Each wheel of a tracked pool robot turns on a fixed 14 mm stub axle and must be kept from sliding off its end. The axle's end face takes one 3.5 mm tapping screw on its axis, with a head 6.6 mm across; the wheel's hub, about 24 mm across, and its acetal bush end 0.4 mm short of that face. A side cover is pushed on from outside: its fingers centre on a 28 mm diameter and snap 0.25 mm behind the inner edge, and up to 70 N draws them off again. The parts run wet, and 160,000 are needed a year.

A plain disc does both jobs. At 28 mm across it covers the bush and hub, which can float by 0.4 mm before they touch it, and its rim is the seat for the cover's fingers.

The pull of the cover sets the thickness. With 70 N at the rim and the screw head's edge at 3.3 mm radius, the bending is 70 × 10.7/(2π × 3.3) = 36 N mm per mm, and 2 mm of thickness gives about 54 MPa. That is near the limit of an unfilled plastic, so I take PBT with 30 % glass, which also keeps its size in water.

The outer edge is bevelled by 1 × 0.8 mm and spreads the fingers as the cover goes on; the inner edge stays sharp so that they hold. The hole is 3.9 mm. The disc is injection moulded, parted at the rim, without slides.

CAD program (build123d, mm):

```python
"""Wheel cap."""

from build123d import *

BIG, SMALL = 3.5, 2.9
CLEAR = {BIG: 3.9, SMALL: 3.3}


def outline(*runs, r=0):
    """A flat face: corners as tuples, smooth runs as lists (three points give an arc); r rounds all corners."""
    edges, last = [], None
    first = Vector(runs[0][0] if isinstance(runs[0], list) else runs[0])
    for run in (*runs, tuple(first)):
        points = [Vector(p) for p in run] if isinstance(run, list) else [Vector(run)]
        if last is not None and (points[0] - last).length > 1e-6:
            edges.append(Edge.make_line(last, points[0]))
        if len(points) > 1:
            edges.append(Edge.make_three_point_arc(*points) if len(points) == 3 else Edge.make_spline(points))
        last = points[-1]
    face = Face(Wire(edges))
    return face.fillet_2d(r, face.vertices()) if r else face


def turned(*profile):
    """A solid of revolution about z, from (r, z) corners and runs."""
    return Solid.revolve(Plane.XZ * outline(*profile), 360, Axis.Z)


CAP_R, CAP_T = 14, 2

with BuildPart() as cap:
    add(turned((CLEAR[BIG] / 2, 0), (CAP_R, 0), (CAP_R, 1.2), (CAP_R - 1, CAP_T), (CLEAR[BIG] / 2, CAP_T)))

result = cap.part
```
